Heat from the dies on a small circuit card has to reach the metal housing beneath. One part serves all five plugs of a cable, so 150,000 are needed a year.

- The card's top is held at a fixed height, 2.25 mm above the housing's inner floor. The card is 1.0 mm thick, give or take 0.1.
- The card is loose by up to 0.2 mm and must be pressed up against its upper supports.
- Heat to pass: up to 1 W, with no more than 8 K across the part.
- The dies lie under a lens block 8.5 mm long and at least 7.6 mm wide.
- Card supports leave 9 mm of free length and 8.7 mm of free width.
- The case reaches 70 °C. The part must stay in place while the plug is assembled.

The gap under the card is 1.25 mm, and between 1.15 and 1.35 with card tolerance. A hard spacer cannot follow that, so I use soft ceramic-filled silicone sheet. It sticks by its own tack and pushes the card up.

Sheet 1.5 thick is squeezed 17% in the nominal gap, and 10 to 23% at the limits. But such sheet is commonly sold to ±10%, and at 1.35 thick it would only just touch the thinnest card, without pressing it up. So each sheet is measured before it is cut, and none under 1.45 is used. The squeeze then stays between 7 and 30%, and the pad always touches both faces without loading the card hard.

In plan it is 8 × 8, which covers the dies and fits between the supports. With a 3 W/mK grade, the resistance is 1.25 / (3 × 63 mm²) = 6.6 K/W, so 1 W costs 6.6 K of the 8 K allowed. At the thickest gap that becomes 7.1 K.

The pads are cut from sheet with a steel-rule die, and the 1 mm corner radii suit the bent rule.

The model, in OpenSCAD:

```openscad
// Thermal pad.

$fn = 96;

// thermal pad
pad_w = 8;
pad_l = 8;
pad_t = 1.5;
pad_r = 1;

linear_extrude(pad_t)
    offset(r = pad_r)
        square([pad_w - 2 * pad_r, pad_l - 2 * pad_r], center = true);
```
